This is the outer length of a stabiliser leg that folds out beside a lifting machine. It starts at a knee, a 60 mm square tube that rises outward at 33°, on a joint 205 mm out from the leg's pin and 56 mm above it, and ends 600 mm out and 6 mm above the pin, where a bought nylon foot with a ribbed plug for 60 mm square tube is pushed in. These heights and the 33° are taken along the pin and square to it; the pin leans 16.5° outward, so the whole leg slopes down by that much when it is folded out. The foot carries up to 6.3 kN upward, about 0.38 m beyond the knee, on wet and dirty ground; 120 are needed a year.

Both neighbours are made for 60 mm square section, so only wall, length and end cuts are open. At the knee the bending is 6.3 × 0.38 = 2.4 kN·m. With a 5 mm wall the section modulus is about 17 cm³, which gives some 140 MPa, under half of S355's yield. That reserve is welcome, because a foot can land on a stone.

The piece is sawn from stock tube, 398 mm long on its centreline. The leg changes direction by about 41° at the knee, so this end is mitred by half of that, 20°. Cut to the same angle, the two tubes meet with equal outlines and all four walls can be welded. The outer end is square, so that the foot's collar sits flat on it.

CAD program (CadQuery, mm):

```python
"""Leg tube. The origin is the middle of the knee joint, x runs along the tube to the foot, and z points to the leg's underside."""

import math
import cadquery as cq

ROOT_BACK = -120
LEG_TUBE = 60
LEG_WALL = 5
LEG_LINE = [(ROOT_BACK, 0), (-205, 56), (-600, 6)]


def box_tube(wide, high, wall, r, start, end, first=0, last=0):
    """A box section along x; its ends are mitred by first and last degrees, the top reaching further forward."""
    lean_0, lean_1 = (math.tan(math.radians(a)) * high for a in (first, last))
    blank = cq.Workplane("YZ", origin=(start - 2 * high, 0, 0))
    length = end - start + 4 * high
    outside = blank.rect(wide, high).extrude(length).edges("|X").fillet(r)
    inside = blank.rect(wide - 2 * wall, high - 2 * wall).extrude(length)
    if r > wall:
        inside = inside.edges("|X").fillet(r - wall)
    side = (
        cq.Workplane("XZ")
        .polyline([(start - lean_0, -high), (end - lean_1, -high), (end + lean_1, high), (start + lean_0, high)])
        .close()
        .extrude(wide, both=True)
    )
    return outside.cut(inside).intersect(side)


heads = [math.degrees(math.atan2(b[1] - a[1], b[0] - a[0])) for a, b in zip(LEG_LINE, LEG_LINE[1:])]
knee_mitre = ((heads[1] - heads[0] + 180) % 360 - 180) / 2
leg_length = math.dist(LEG_LINE[1], LEG_LINE[2])

result = box_tube(LEG_TUBE, LEG_TUBE, LEG_WALL, 2 * LEG_WALL, 0, leg_length, knee_mitre)
```
